Inside a demolition robot's turret, one upright piece carries the electrics and the cooler. Heights are from the turret's floor; x is negative toward the rear, y positive to the left. It stands on three M10 screws at x = -575, -450 and -330, y = 39. On its right face, at y = 8, hangs a 12 kg cabinet on M8 screws at x = -585 and -345, heights 409 and 464. On its left hangs a 9 kg cooler, on M8 screws at x = -693 and -658, heights 179 and 339. A deck is welded on top at 542, from x = -640 to -300, and the mains cord comes down through it at x = -520. A stay to the oil tank meets the left face at 433. The cord may tug sideways with 300 N at a height of 819. 150 a year.

Cabinet and cooler hang back to back, so a single upright plate between them serves both. It is 6.35 mm S355, laser-cut, with one bend at the bottom that makes a 47 mm foot for the three floor screws.

The sideways tug is the worst load. Above the stay it bends the plate with 300 N x 386 mm = 116 N m. Between the edges, less two screw holes, 370 mm of plate bear that with 47 MPa.

The rear edge steps out to reach the cooler's screws. A notch 25 deep in the top edge lets the cord past under the deck. A window of 200 x 220 takes weight out of the middle, where nothing is fixed. Cabinet and cooler have plain 9 mm holes, and the floor screws 11.

The model, in CadQuery:

```python
"""Spine. Here z is measured from the ground; the turret's floor, from which the brief's heights run, lies at z = 621."""

import cadquery as cq

T6 = 6.35
T10 = 9.53
CLEAR = {3: 3.4, 4: 4.5, 6: 6.6, 8: 9, 10: 11, 12: 13.5, 16: 17.5, 20: 22}
BASE_FLOOR = 621
HOOD_TOP = 1176
HOOD_WALL = 3.3
SPINE_Y, SPINE_SCREWS = 8, [(x, 39) for x in (-575, -450, -330)]
DECK_TOP = HOOD_TOP - HOOD_WALL
COOLER_X = (-708, -643)
COOLER_SCREWS = [(x, z) for x in (COOLER_X[0] + 15, COOLER_X[1] - 15) for z in (800, 960)]
CABINET_AT = (-475, SPINE_Y - 152, 995)
CABINET_SCREWS = [(x, z) for x in (-110, 130) for z in (35, 90)]


def shifted(origin, points):
    return [(origin[0] + x, origin[1] + y) for x, y in points]


def edge_at(*point):
    return cq.selectors.NearestToPointSelector(point)


low, top = BASE_FLOOR, DECK_TOP - T10
web = [(-600, low, 0), (-280, low, 0), (-280, 1130, 20), (-305, top, 0), (-480, top, 0), (-490, top - 25, 8), (-550, top - 25, 8), (-560, top, 0), (-635, top, 0), (-668, 1110, 20), (-668, 1020, 20), (COOLER_X[0] + 2, 980, 20), (COOLER_X[0] + 2, 780, 20), (-600, 690, 20)]

# upright web, its corners rounded
spine = cq.Workplane("XZ", origin=(0, SPINE_Y, 0)).polyline([(x, z) for x, z, _ in web]).close().extrude(-T6)
for x, z, radius in web:
    if radius:
        spine = spine.edges(edge_at(x, SPINE_Y + T6 / 2, z)).fillet(radius)

# foot flange, bent from the web with an inside radius of 11
foot = (
    cq.Workplane("XY")
    .box(320, 55 - SPINE_Y, T6, centered=False)
    .translate((-600, SPINE_Y, low))
    .edges("|Z and >Y")
    .fillet(8)
)
spine = (
    spine.union(foot)
    .edges(edge_at(-440, SPINE_Y + T6, low + T6))
    .fillet(11)
    .edges(edge_at(-440, SPINE_Y, low))
    .fillet(11 + T6)
)

# screw holes in the foot
spine = spine.cut(
    cq.Workplane("XY", origin=(0, 0, low)).pushPoints(SPINE_SCREWS).circle(CLEAR[10] / 2).extrude(T6)
)

# screw holes and window in the web
spine = spine.cut(
    cq.Workplane("XZ", origin=(0, SPINE_Y, 0))
    .pushPoints(COOLER_SCREWS + shifted(CABINET_AT[::2], CABINET_SCREWS))
    .circle(CLEAR[8] / 2)
    .extrude(-T6)
)
spine = spine.cut(
    cq.Workplane("XZ", origin=(-440, SPINE_Y, 830)).rect(200, 220).extrude(-T6).edges("|Y").fillet(40)
)

result = spine
```
